- Job: carry the tilting head of a rotary evaporator on the front of its column, and the latch that fixes the angle.
- Datum: tilt axis at the column's front face; x right, y up, depth measured backward.
- Column: 63 mm opening on the axis, 16.5 mm openings at x ±37, y 38; M4 threads at x ±18, y ±46.
- Pivot bush: 44 outside, 28 long, pushed in from the front. Its 52 mm flange keeps a turning 124 mm plate off this part. The pivot inside is 40 mm.
- Latch: a sliding plate at depth 36.1, guided by two M4 shoulder screws at x ±37, y 38.
- Clamp: an M5 wing screw from the right, at depth 28, presses on the pivot.
- Load: at most 82 N, 100 mm ahead of the column.
- Wiped with ethanol.
- 3,000 a year.

Bush seat, latch posts and clamp thread must keep their places to one another, so they belong in one piece. At 3,000 a year a die casting in A380 pays. The bush seat is bored, the holes are drilled and tapped, and the part is powder coated.

A 5 mm thick disc of 123 mm lies on the column, hidden behind the turning plate. The load's moment puts at most 82 x 100 / 92 = 89 N on the upper pair of countersunk screws. A tongue 59 mm wide runs down from the disc.

The tube behind it is 36 mm long, which brings its end to the latch. The bush reaches only to depth 23, so the wing screw touches the pivot itself. A boss on the tube gives that screw about 7 mm of thread and still passes the 63 mm opening.

Two tapered posts carry the shoulder screws. They are cored from the front with the same 3.5 degree draft, which keeps their walls at an even 3.75 mm. The seat is cast at least 0.8 mm under size.

CAD program (build123d, mm):

```python
"""Tilt flange."""

from math import radians, tan
from build123d import *

CUT = Mode.SUBTRACT
M4_CLEAR = 4.5
SINK_D = 8.96


def corners(x, y):
    return [(-x, -y), (x, -y), (x, y), (-x, y)]


COLUMN_FRONT = 100
RAIL_Y = 128
FLANGE_T = 5
TUBE_L = 36
TUBE_BORE = 44
FLANGE_SCREWS = corners(18, 46)
POSTS = [(-37, 38), (37, 38)]
DRIVE_D = 124
FLIP = Rot(180, 0, 0)


def outline(points):
    """A face through (x, y); (x, y, R) rounds that corner; (x, y, xm, ym) is reached by an arc through (xm, ym)."""
    edges = [Edge.make_three_point_arc(a[:2], b[2:4], b[:2]) if len(b) > 3 else Edge.make_line(a[:2], b[:2]) for a, b in zip(points, points[1:] + points[:1])]
    face = Face(Wire(edges))
    for p in points:
        if len(p) % 2:
            face = face.fillet_2d(p[-1], [face.vertices().sort_by_distance((*p[:2], 0))[0]])
    return face if face.normal_at().Z > 0 else -face


def oblong(x0, x1, y0, y1, *radius):
    return [(x0, y0, *radius), (x1, y0, *radius), (x1, y1, *radius), (x0, y1, *radius)]


def inset(points, by):
    return Face(outline(points).outer_wire().offset_2d(-by, Kind.INTERSECTION)) if by else outline(points)


def prism(points, z0, z1, draft=0, mode=Mode.ADD, plane=Plane.XY, less=0):
    """An extrusion that narrows from z0 to z1 by its draft."""
    face, way = plane.offset(z0) * inset(points, less), plane.z_dir * (z1 - z0)
    face = face if face.normal_at().dot(way) > 0 else -face
    add(Solid.extrude_taper(face, way, draft) if draft else Solid.extrude(face, way), mode=mode)


def revolved(profile, mode=Mode.ADD):
    add(Solid.revolve(Plane.XZ * outline(profile), 360, Axis.Z), mode=mode)


def turned(side, mode=Mode.ADD):
    """All that lies between a side profile (r, z) and the axis."""
    revolved([(0, side[0][1]), *side] + [(0, side[-1][1])] * (side[-1][0] > 0), mode)


def post(d, z0, z1, draft=0, mode=Mode.ADD, at=((0, 0),)):
    with Locations(*at):
        turned([(d / 2, z0), (d / 2 - abs(z1 - z0) * tan(radians(draft)), z1)], mode)


def holes(d, z0, z1, at=((0, 0),)):
    post(d, z0, z1, 0, CUT, at)


def tapped(d, depth, at):
    """Blind threads down from each place, with the tap drill's run-out."""
    core = TAP_DRILL[d] / 2
    with Locations(*at):
        turned([(d / 2, 0), (d / 2, -depth), (core, -depth), (core, -depth - TAP_RUNOUT), (0, -depth - TAP_RUNOUT - 0.6 * core)], CUT)


TAP_DRILL, TAP_RUNOUT = {3: 2.5, 4: 3.3, 5: 4.2}, 2.5


def countersunk(top, depth, at):
    with Locations(*at):
        turned([(SINK_D / 2, top), (M4_CLEAR / 2, top - (SINK_D - M4_CLEAR) / 2), (M4_CLEAR / 2, top - depth)], CUT)


cast = False

with BuildPart() as flange:
    post(DRIVE_D - 1, 0, FLANGE_T, 3)
    prism([(-29.5, 0), (-29.5, -74, 2), (29.5, -74, 0, -80, 2), (29.5, 0)], 0, FLANGE_T, 10)
    post(53, 0, -TUBE_L, 1)
    prism(oblong(20, 29.5, -5, 5, 2), 0, -TUBE_L, 1)  # takes the wing screw
    post(14.4, 0, -TUBE_L, 3.5, at=POSTS)
    fillet([e for w in flange.faces().filter_by(Plane.XY).sort_by(Axis.Z)[-2].inner_wires() for e in w.edges()], 0.8)
    post(7.5, FLANGE_T, -20, 3.5, CUT, POSTS)
    post(3, -TUBE_L, -25, 1.5, CUT, POSTS)
    post(TUBE_BORE - 0.8, -TUBE_L, FLANGE_T, 1, CUT)
    if not cast:
        holes(TUBE_BORE, FLANGE_T, -TUBE_L)
        countersunk(FLANGE_T, FLANGE_T, FLANGE_SCREWS)
        tapped(4, 9, [Pos(*p, -TUBE_L) * FLIP for p in POSTS])
        holes(5, 20, 30, [Pos(0, 0, COLUMN_FRONT - RAIL_Y) * Rot(0, 90, 0)])

result = flange.part
```
